- Ties the tops of a delivery robot's four uprights together and carries what sits above them.
- Datum: body centre, on the plate's underside; x to the side, y to the rear.
- Uprights: M5 threads at x ±170, y −138, −21, 144 and 176.
- Top cap: bosses stand on the plate at x ±184, y −112 and 115, screwed from below with 3.5 mm tapping screws.
- A computer on top: M4 screws at x ±61, y 26 and 74.
- Front wall: tabs lie on top at x ±90, y −203, with M4 screws from above. The wall is lowered into place round the plate's front: its inner faces are at y −215 and x ±175, with 44 mm corners, and its side flanges reach back to y −175.
- Rear shell: two M4 screws from behind at x ±60, 32 mm below the datum; the shell's screw seats reach in to y 234.
- Cables rise at x ±138, y 208, through 30 mm grommets. A reader hangs from the cap at y −203; leave 30 mm of width open below it.
- The body is 420 × 490 mm with 65 mm corners, its front and back bowed by 5 mm; stay 7 mm inside it.
- Load about 20 N; 3,000 a year.

Its main task is to keep four uprights square, which a flat sheet does well in its own plane. The weight on it is only about 20 N, so 2 mm of aluminium 5052 is enough, and it adds little mass at the top of a tall robot. This alloy also takes the one bend without cracking.

Laser cutting puts every hole in one setting, so the plate itself locates the uprights, to within the play of their screws. Their eight holes are 5.8 mm for M5, which leaves 0.4 mm each way. The computer and the front wall are screwed on from above and the rear shell from behind. No spanner reaches the far side of the sheet there, so those holes take pressed-in M4 nuts.

At the rear a tongue 160 mm wide is bent down 42 mm. Its back face lies at y 234 and gives the rear shell something to screw to.

Two windows of 250 × 70 mm remove metal where nothing is fixed. A 34 mm wide notch in the front edge clears the reader.

The outline lies 15.2 mm inside the body (`HEAD_INSET`), for the sake of the grommets. At 16 mm the plate would keep only 1.5 mm of metal behind each grommet hole, less than its own thickness, and the grommet's 34 mm lip would overhang the edge by 0.5 mm. At 15.2 mm it keeps 2.3 mm, which carries the whole lip, and its rear edge, at y 229.8 in the middle, still ends before the tongue's bend, which begins at y 230.

CAD program (FreeCAD, mm):

```python
"""Head plate."""

import math

import FreeCAD as App
import Part
from FreeCAD import Vector


def sin(degrees):
    return math.sin(math.radians(degrees))


def cos(degrees):
    return math.cos(math.radians(degrees))


def pair(x, *rest):
    """A place on the right and its mirror on the left."""
    return [(x, *rest), (-x, *rest)]


def four(x, y):
    return pair(x, -y) + pair(x, y)


CLEAR = {3: 3.4, 4: 4.5, 5: 5.5, 6: 6.6, 8: 9}  # ISO 273, medium
WIDE = {3: 3.6, 4: 4.8, 5: 5.8, 6: 7}  # ISO 273, coarse
CLINCH_HOLE = 5.4
WIDTH = 420
DEPTH = 490
CORNER, BOW = 65, 5
CORNER_X, CORNER_Y = WIDTH / 2 - CORNER, DEPTH / 2 - CORNER - BOW
WALL = 3
SURROUND_Y, SURROUND_X, SURROUND_R = -218, 178, 47
READER_Y = -203
CAP_SCREWS = pair(184, -112) + pair(184, 115)
GROMMET_HOLE = 30
TRUNK = (-138, 208)
HEAD_Z, HEAD_T, HEAD_INSET, HEAD_SHOULDER = 950, 2, 15.2, -172  # the inset carries the grommets' lips, and ends before the tongue's bend
HEAD_LIP_X, HEAD_LIP_Y, HEAD_LIP_DOWN, HEAD_LIP_SCREW = 80, 232, 42, (60, 918)  # takes the top of the rear shell
UPRIGHT_X = 166
PORT_OUT = 4
DOOR_POST_PORTS = (-138, -21)
REAR_UPRIGHT_Y = 160
REAR_PORTS = (-16, 16)
SURROUND_SCREW_X = 90
SURROUND_LUG_Y = -203
SCREEN_COMPUTER, SCREEN_COMPUTER_Y = (110, 72, 16), 50

UP = Vector(0, 0, 1)
BACK = Vector(0, 1, 0)


def front_curve(inset):
    """Seven points of the bowed front and its two corners, from left to right."""
    r, bow = CORNER - inset, 2 * math.degrees(math.atan(BOW / CORNER_X))
    right = [(CORNER_X + r * sin(a), -CORNER_Y - r * cos(a)) for a in (bow, 45, 90)]
    return [(-x, y) for x, y in right[::-1]] + [(0, inset - DEPTH / 2)] + right


def outline(inset=0.0):
    """The body's plan."""
    front = [Vector(x, y, 0) for x, y in front_curve(inset)]
    back = [Vector(p.x, -p.y, 0) for p in front[::-1]]
    edges = [Part.Arc(*front[k : k + 3]).toShape() for k in (0, 2, 4)]
    edges.append(Part.makeLine(front[-1], back[0]))
    edges += [Part.Arc(*back[k : k + 3]).toShape() for k in (0, 2, 4)]
    edges.append(Part.makeLine(back[-1], front[0]))
    return Part.Face(Part.Wire(edges))


HEAD_LIP_SCREWS = pair(HEAD_LIP_SCREW[0], HEAD_LIP_Y + HEAD_T + WALL, HEAD_LIP_SCREW[1])


def rounded_plate(width, depth, r, y=0):
    """A plate of the head's thickness with rounded corners, centred on (0, y)."""
    box = Part.makeBox(width, depth, HEAD_T, Vector(-width / 2, y - depth / 2, 0))
    corners = [e for e in box.Edges if e.BoundBox.XLength < 0.01 and e.BoundBox.YLength < 0.01]
    return box.makeFillet(r, corners)


def folded_lip():
    """The lip, a sheet with a bend of radius HEAD_T."""
    t, y, down = HEAD_T, HEAD_LIP_Y, HEAD_LIP_DOWN

    def at(v, z):
        return Vector(-HEAD_LIP_X, v, z)

    def on_bend(r):
        return at(y - t + r * cos(45), -t + r * sin(45))

    section = Part.Wire([
        Part.makeLine(at(y - 20, 0), at(y - t, 0)),
        Part.Arc(at(y - t, 0), on_bend(t), at(y, -t)).toShape(),
        Part.makeLine(at(y, -t), at(y, -down)),
        Part.makeLine(at(y, -down), at(y + t, -down)),
        Part.makeLine(at(y + t, -down), at(y + t, -t)),
        Part.Arc(at(y + t, -t), on_bend(2 * t), at(y - t, t)).toShape(),
        Part.makeLine(at(y - t, t), at(y - 20, t)),
        Part.makeLine(at(y - 20, t), at(y - 20, 0)),
    ])
    return Part.Face(section).extrude(Vector(2 * HEAD_LIP_X, 0, 0))


def drill(d, places, way=UP):
    """Cutters for through holes along way."""
    return [Part.makeCylinder(d / 2, 20, Vector(*p) - way * 10, way) for p in places]


def shifted(places, at):
    return [(x + at[0], y + at[1]) for x, y in places]


PORTS = [p for y in (*DOOR_POST_PORTS, *(REAR_UPRIGHT_Y + v for v in REAR_PORTS)) for p in pair(UPRIGHT_X + PORT_OUT, y)]
HEAD_SCREWS = four(SCREEN_COMPUTER[0] / 2 + 6, 24)
HEAD_NUTS = pair(SURROUND_SCREW_X, SURROUND_LUG_Y) + shifted(HEAD_SCREWS, (0, SCREEN_COMPUTER_Y))

plate = outline(HEAD_INSET).extrude(Vector(0, 0, HEAD_T))
plate = plate.cut(Part.makeBox(WIDTH, DEPTH, HEAD_T + 2, Vector(-WIDTH / 2, HEAD_SHOULDER - DEPTH, -1)))
plate = plate.fuse(rounded_plate(2 * (SURROUND_X - 5), -2 * (SURROUND_Y + 5), SURROUND_R - 5)).removeSplitter()
plate = plate.cut([
    rounded_plate(250, 70, 12, -85),
    rounded_plate(250, 70, 12, 150),
    rounded_plate(34, 70, 12, READER_Y - 10),
])
plate = plate.fuse(folded_lip()).removeSplitter()

holes = drill(CLINCH_HOLE, [(x, y, z - HEAD_Z) for x, y, z in HEAD_LIP_SCREWS], BACK)
holes += drill(WIDE[5], PORTS)
holes += drill(CLEAR[4], CAP_SCREWS)
holes += drill(CLINCH_HOLE, HEAD_NUTS)
holes += drill(GROMMET_HOLE, pair(*TRUNK))
plate = plate.cut(holes)

result = plate
Part.show(result)
```
